We need a clamp that fixes a flat steel strip to a barrow handle without drilling the handle.

The handle is a round galvanised tube, 32.1 mm across; its axis is the datum. The clamp goes on over the open end, and must slide and turn freely until it is tightened. Its place is on a straight run, but on the way there it passes a bend of 23.5 degrees, with a radius of 96 mm to the tube's axis. The strip is 3.1 mm thick and 34 mm wide, and lies in a plane through the handle's axis, leaning at 71 degrees to it. An M8 bolt passes square through its 9 mm hole, 35 mm from the axis; the strip ends 13 mm beyond the hole, on the handle's side.

The strip pushes down with about 130 N, of which some 40 N acts along the handle. The clamp is out in frost, sun and wet all year, and is tightened by hand. Two on each barrow: 4,000 a year.

One bolt has to do two jobs, nip the strip and squeeze the tube. With a parallel slot, the ears would lie flat on the strip before the band grew tight. So the slot is 3.8 mm wide at the ears' tips, 45 mm from the axis, and widens to 6 mm at the band. The tips close on the strip first; the bolt, at 35 mm, then levers the band tight about them.

I mould it in PA6-GF30, which won't rust and is kinder to the zinc than steel. The bore is 32.2 mm at its narrowest, so it slides while loose on the straight. In the bend it does not: a band this wide needs 33.2 mm there, and the drafted bore gives 32.3 mm, some 0.8 mm too little. So turn the ears square to the plane of the bend, and wedge their tips open to about 10 mm until the clamp is past. That strains the band by less than 1%, which PA6-GF30 bears. The band is 26 mm wide and 3.4 mm thick, thinned by the draft to 3 mm at its edges, with a rib round its middle where the mould parts. The ears are cored to 2.5 mm walls to avoid sinks, with a boss round the bolt.

At 3 Nm I estimate a hold of about 1 kN along the handle, and 275 N at the worst damp fit, against 40 N needed. That is to be tested.

CAD program (FreeCAD, mm):

```python
"""Clamp. A ribbed band about z with two cored ears toward +y; the bolt runs along x."""

from math import acos, atan2, cos, degrees, hypot, radians, sin, sqrt, tan

import FreeCAD as App
import Part
from FreeCAD import Vector

TUBE = 32
CLAMP_W = 26
BAND = 3.5
BAND_RIB = 2
RIB_W = 3
CLAMP_DRAFT = 1
EAR_X, EAR_Y, EAR_ROOT, EAR_WALL, BOLT_Y = 16, 45, 24, 2.5, 35
CLAMP_BORE, SLOT, BORE_DRAFT = 32.2, 3.8, 0.6  # as moulded: the band slides on the zinc, and the ears' tips nip the strip
SLOT_ROOT = 6  # the slot widens toward the band, so that the bolt, at 3 Nm, levers the band tight about the tips
HOLE = 9


def left(p):
    return (-p[0], p[1])


def polar(length, angle):
    return (length * cos(radians(angle)), length * sin(radians(angle)))


def on_arc(centre, radius, angle, z):
    return Vector(*centre, z) + Vector(*polar(radius, angle))


def drafted(arcs, z, end_z, taper):
    """Solid from z to end_z, narrowing by taper, on an outline of arcs joined by tangent lines.

    The arcs run counterclockwise about the outline, each as (centre, radius, start, stop), with the
    angles of the outward normal. A hollow arc has a negative radius, a sharp corner has none.
    """
    inset = abs(end_z - z) * tan(radians(taper))
    sides, base, top = [], [], []
    for arc, following in zip(arcs, arcs[1:] + arcs[:1]):
        centre, radius, start, stop = arc
        next_centre, next_radius, next_start, _ = following

        turn = (Vector(*centre, 0), Vector(0, 0, 1), stop - start)
        low = on_arc(centre, radius, start, z)
        high = on_arc(centre, radius - inset, start, end_z)
        sides.append(Part.makeLine(low, high).revolve(*turn))
        if radius != 0:
            base.append(Part.Vertex(low).revolve(*turn))
        top.append(Part.Vertex(high).revolve(*turn))

        a = on_arc(centre, radius, stop, z)
        b = on_arc(next_centre, next_radius, next_start, z)
        c = on_arc(next_centre, next_radius - inset, next_start, end_z)
        d = on_arc(centre, radius - inset, stop, end_z)
        if a.distanceToPoint(b) > 1e-6:
            sides.append(Part.Face(Part.makePolygon([a, b, c, d, a])))
            base.append(Part.makeLine(a, b))
            top.append(Part.makeLine(d, c))

    ends = [Part.Face(Part.Wire(base)), Part.Face(Part.Wire(top))]
    return Part.makeSolid(Part.makeShell(sides + ends))


band_r = TUBE / 2 + BAND
shoulder = polar(band_r, 10)
root = (EAR_X, EAR_ROOT)
flare = degrees(atan2(shoulder[0] - EAR_X, EAR_ROOT - shoulder[1]))
lean = degrees(atan2((SLOT_ROOT - SLOT) / 2, EAR_Y - EAR_ROOT))

corner = EAR_WALL + 1
ear_corner = (EAR_X - corner, EAR_Y - corner)
outline = [
    ((0, 0), band_r, -190, 10),
    (shoulder, 0, 10, flare),
    (root, 0, flare, 0),
    (ear_corner, corner, 0, 90),
    (left(ear_corner), corner, 90, 180),
    (left(root), 0, 180, 180 - flare),
    (left(shoulder), 0, 180 - flare, 170),
]
part = drafted(outline, 0, CLAMP_W / 2, CLAMP_DRAFT)
rib_r = band_r + BAND_RIB
rib = Part.makeCone(rib_r, rib_r - RIB_W / 2 * tan(radians(3 * CLAMP_DRAFT)), RIB_W / 2)

# the pocket in the right ear, from its mouth to its drafted floor, with corners of radius 1
wall_x = SLOT_ROOT / 2 + EAR_WALL
inner = (wall_x + 1, sqrt((band_r + 1) ** 2 - (wall_x + 1) ** 2))
inner_angle = degrees(atan2(inner[1], inner[0]))
side_distance = hypot(*root) * cos(atan2(root[1], root[0]) - radians(flare)) - EAR_WALL - 1
outer_angle = flare + degrees(acos(side_distance / (band_r + 1)))
outer = polar(band_r + 1, outer_angle)
bend = (wall_x - 1, EAR_ROOT - tan(radians(lean / 2)))
tip = (
    wall_x - (ear_corner[1] - EAR_ROOT) * tan(radians(lean)) + 1 / cos(radians(lean)),
    ear_corner[1],
)
mouth = [
    (outer, 1, outer_angle - 180, flare),
    (root, -EAR_WALL, flare, 0),
    (ear_corner, corner - EAR_WALL, 0, 90),
    (tip, 1, 90, 180 + lean),
    (bend, -1, 180 + lean, 180),
    (inner, 1, 180, 180 + inner_angle),
    ((0, 0), -band_r, 180 + inner_angle, 180 + outer_angle),
]
depth = (CLAMP_W - EAR_WALL) / 2
pocket = drafted(mouth, CLAMP_W / 2, CLAMP_W / 2 - depth, CLAMP_DRAFT)

# the upper half of the boss about the bolt
boss_r = HOLE / 2 + EAR_WALL - 0.5
boss_x = EAR_X - EAR_WALL / 2
boss_start = Vector(-boss_x, BOLT_Y + boss_r, 0)
boss_end = Vector(-boss_x, BOLT_Y - boss_r, 0)
boss_arc = Part.Arc(boss_start, Vector(-boss_x, BOLT_Y, boss_r), boss_end).toShape()
boss_face = Part.Face(Part.Wire([boss_arc, Part.makeLine(boss_end, boss_start)]))
boss = boss_face.extrude(Vector(2 * boss_x, 0, 0))

bore_r = CLAMP_BORE / 2
bore = Part.makeCone(bore_r, bore_r + CLAMP_W * tan(radians(BORE_DRAFT)), CLAMP_W)

# the slot runs on past the ears' tips
slot_start = (SLOT_ROOT / 2, 0)
slot_root = (SLOT_ROOT / 2, EAR_ROOT)
slot_end_y = EAR_Y + 5
slot_end = (SLOT_ROOT / 2 - (slot_end_y - EAR_ROOT) * tan(radians(lean)), slot_end_y)
slot_outline = [
    (slot_start, 0, -90, 0),
    (slot_root, 0, 0, lean),
    (slot_end, 0, lean, 90),
    (left(slot_end), 0, 90, 180 - lean),
    (left(slot_root), 0, 180 - lean, 180),
    (left(slot_start), 0, 180, 270),
]
slot = drafted(slot_outline, 0, CLAMP_W, -BORE_DRAFT)

bolt_hole = Part.makeCylinder(HOLE / 2, 4 * EAR_X, Vector(-2 * EAR_X, BOLT_Y, 0), Vector(1, 0, 0))

half = part.fuse(rib)
half = half.cut(pocket).cut(pocket.mirror(Vector(0, 0, 0), Vector(1, 0, 0)))
half = half.fuse(boss).cut(bore).cut(slot)

result = half.fuse(half.mirror(Vector(0, 0, 0), Vector(0, 0, 1))).cut(bolt_hole).removeSplitter()
Part.show(result)
```
